A robot's wrist must turn freely between two cheeks with no more than 0.02 mm of end play, and this part sets that play when the robot is assembled. It lies between a cheek's flat side and the flange of a journal; measured from the wrist axis, the journal's spigot is 43 mm across, its flange 55 mm, and three M3 screws pass on a 48 mm circle, 120° apart. The space to fill is about 0.5 mm but differs from robot to robot. The room is dry, and 1,000 robots a year each need one.

Milling and turning tolerances add up to more than 0.02 mm, so the thickness is picked at assembly. The shim is laser cut from stainless stock, nominally 0.5 mm thick, and kept in steps of 0.02 mm. Type 304 does not rust in the joint and needs no coating that would change its thickness. It is deburred, since a burr would hold the flange farther off the cheek and add to the end play.

The outside matches the 55 mm flange. The bore is 44 mm, 0.5 mm clear of the spigot all round. Closed screw holes of 3.4 mm would leave a strip of only 0.3 mm towards the bore, so they are open slots instead. Outside them 1.8 mm of metal remains, which keeps the ring in one piece.

The model, in CadQuery:

```python
"""Journal shim."""

import cadquery as cq

SHIM = 0.5
PITCH_FLANGE_R = 27.5
JOURNAL_PCD, JOURNAL_SCREW_D = 48, 3.4
JOURNAL_D = 43  # the flange lies on a shim, picked to leave the wrist 0 to 0.02 of end play

slots = (
    cq.Workplane("XY")
    .polarArray(JOURNAL_PCD * 3 / 8, 60, 360, 3)
    .slot2D(JOURNAL_PCD / 4 + JOURNAL_SCREW_D, JOURNAL_SCREW_D)
    .extrude(SHIM)
)

shim = (
    cq.Workplane("XY")
    .circle(PITCH_FLANGE_R)
    .circle(JOURNAL_D / 2 + 0.5)
    .extrude(SHIM)
    .cut(slots)
)

result = shim
```
